A small decorated box stands on four of these, one near each corner, on polished furniture.

- Above: a hard maple board, 9.5 mm thick, with a blind socket 7 mm in diameter and 7 mm deep in its underside. The socket's centre is 13.5 mm from both edges of the board.
- Below: a felt disc, 6 mm in diameter and 2 mm thick, which must stay on when the box is slid.
- Downward load: 142 N, if a leaning hand, the contents and the box all come onto one foot. Hard maple takes about 10 MPa across its grain.
- Sideways load: 17 N at the table, when the full box is slid.
- Look: small and round, in the manner of the late 1800s, and wholly under the board.
- Height: 10 to 20 mm from table to board, felt included.
- Quantity: 800 a year.

The foot is a 15 mm beech ball, turned from dowel in one chucking and dipped black. The grain runs up through the tenon, so a sideways push can't snap it along the grain.

The ball is cut off 6.2 mm above its centre, which leaves a shoulder 8.4 mm across. Outside the 7 mm socket it bears on 17.5 mm², so 142 N gives 8.1 MPa, inside what the maple takes. The shoulder carries the weight; the tenon, 6.8 mm thick and 6.5 mm long, stops short of the socket's floor and leaves room for glue. Pushed with 17 N at 14 mm, it bends at 7.7 MPa, which is little for beech. Its end is chamfered to start easily.

The sole is cut 6.6 mm below the centre and has a recess 6 mm wide and 0.8 mm deep. Its rim holds the felt against sliding, and 1.2 mm of felt stands proud. Total height is 14 mm.

CAD program (FreeCAD, mm):

```python
"""Foot. The origin is the ball's centre."""

import FreeCAD as App
import Part
from FreeCAD import Vector

FIT = 0.2
BALL_D = 15
BALL_BELOW, BALL_ABOVE = 6.6, 6.2  # from the ball's centre to its sole and to its shoulder
PAD_D = 6
PAD_SUNK = 0.8  # a recess in the sole keeps the pad on when the box is slid
SOCKET_D = 7
TENON_L = 6.5
TENON_CHAMFER = 0.5
TENON_D = SOCKET_D - FIT

slab = Part.makeBox(
    2 * BALL_D, 2 * BALL_D, BALL_BELOW + BALL_ABOVE, Vector(-BALL_D, -BALL_D, -BALL_BELOW)
)

tenon = Part.makeCylinder(TENON_D / 2, TENON_L, Vector(0, 0, BALL_ABOVE))
top_edges = [e for e in tenon.Edges if e.BoundBox.ZMin > BALL_ABOVE + TENON_L / 2]
tenon = tenon.makeChamfer(TENON_CHAMFER, top_edges)

recess = Part.makeCylinder(PAD_D / 2, PAD_SUNK, Vector(0, 0, -BALL_BELOW))

foot = Part.makeSphere(BALL_D / 2).common(slab).fuse(tenon).cut(recess)

result = foot
Part.show(result)
```
